We need the floor member for one side of a rolling clothes stand, 4,000 a year, usable on either side. Measure from the middle of its underside.

- An upright, 22 mm thick and 42 mm long fore and aft, stands centrally at 25 mm height. Its two 8 mm dowels project 16 mm down, 13 mm either side of centre. It has a pilot hole on the centre line for a 4 × 60 mm countersunk wood screw with an 8 mm head.
- Two cross rails meet the inner face, 102 mm either side of centre and 12.5 mm up. Each brings two 6 mm dowels, 4.5 mm above and below its centre, projecting 13 mm.
- Two casters fit from below, 160 mm either side of centre. Their barbed sockets are 9.5 mm across and 17 mm long, with a 16 mm flange.

Someone may step on a rail end, putting 300 N into this piece there. Overall length may not pass 420 mm. It is used indoors, near shoes and trouser hems.

The casters sit 160 mm out, so I make the foot 380 mm long, which leaves 30 mm of wood beyond each socket's centre. It is beech, 22 mm thick to match the upright, routed from planed strip, drilled in a jig and lacquered.

With 300 N at one rail and support at the casters, the moment is 300 × 262 × 58 / 320 = 14,200 N mm. That gives about 7 MPa with the dowel holes taken off, so the holes decide the section. The upright's dowel holes are 17 mm deep and leave 5.6 mm below the drill point. The caster holes are 18 mm deep and leave about 4 mm above it. The rail holes go 14 mm into the 22 mm thickness.

A 4.5 mm hole, countersunk below, takes the screw. The upper end corners have a 14 mm radius, the lower ones 5 mm, and the long edges 1.5 mm, so that hems don't catch. The holes are symmetrical fore and aft, so one piece turned round serves both sides.

CAD program (OpenSCAD, mm):

```openscad
// Foot.

$fn = 96;

side_t = 22;  // thickness of uprights and feet
ease = 1.5;  // radius on the edges
dowel_d = 8;
dowel_holes = [17, 20];
cross_dowel_d = 6;
cross_holes = [14, 18];
screw_head = 8;
screw_hole = 4.5;
caster_y = 160;
socket_d = 9.5;
socket_l = 17;
foot_l = 380;
foot_h = 25;
foot_top_r = 14;
foot_toe_r = 5;
foot_dowel_y = 13;
rail_y = 102;
rail_dowel_z = 4.5;  // two dowels at each end, one above the other
eps = 0.01;

foot_dowels = [for (s = [-1, 1], t = [-1, 1]) [s * rail_y, foot_h / 2 + t * rail_dowel_z]];  // as (y, z)

// The room that a 118 degree drill leaves, from outside the face to its point.
module drilled(d, depth) {
    rotate_extrude()
        polygon([[0, -d], [d / 2, -d], [d / 2, depth], [0, depth + d / 2 / tan(59)]]);
}

// A quarter disc across the foot, from +y to +z, with eased rims.
module corner(r) {
    rotate([90, 0, 90])
        rotate_extrude(angle = 90)
            hull() {
                translate([0, -side_t / 2])
                    square([r - ease, side_t]);
                for (s = [-1, 1])
                    translate([r - ease, s * (side_t / 2 - ease)])
                        circle(r = ease);
            }
}

module foot() {
    hull()
        for (m = [0, 1])
            mirror([0, m, 0]) {
                translate([0, foot_l / 2 - foot_top_r, foot_h - foot_top_r])
                    corner(foot_top_r);
                translate([0, foot_l / 2 - foot_toe_r, foot_toe_r])
                    mirror([0, 0, 1])
                        corner(foot_toe_r);
            }
}

module countersunk_hole() {
    translate([0, 0, -eps]) {
        cylinder(h = foot_h + 2 * eps, d = screw_hole);
        cylinder(h = screw_head / 2 + eps, r1 = screw_head / 2 + eps, r2 = 0);
    }
}

difference() {
    foot();

    for (s = [-1, 1]) {
        translate([0, s * foot_dowel_y, foot_h])
            rotate([180, 0, 0])
                drilled(dowel_d, dowel_holes[0]);
        translate([0, s * caster_y, 0])
            drilled(socket_d, socket_l + 1);
    }

    for (p = foot_dowels)
        translate([-side_t / 2, p[0], p[1]])
            rotate([0, 90, 0])
                drilled(cross_dowel_d, cross_holes[0]);

    countersunk_hole();
}
```
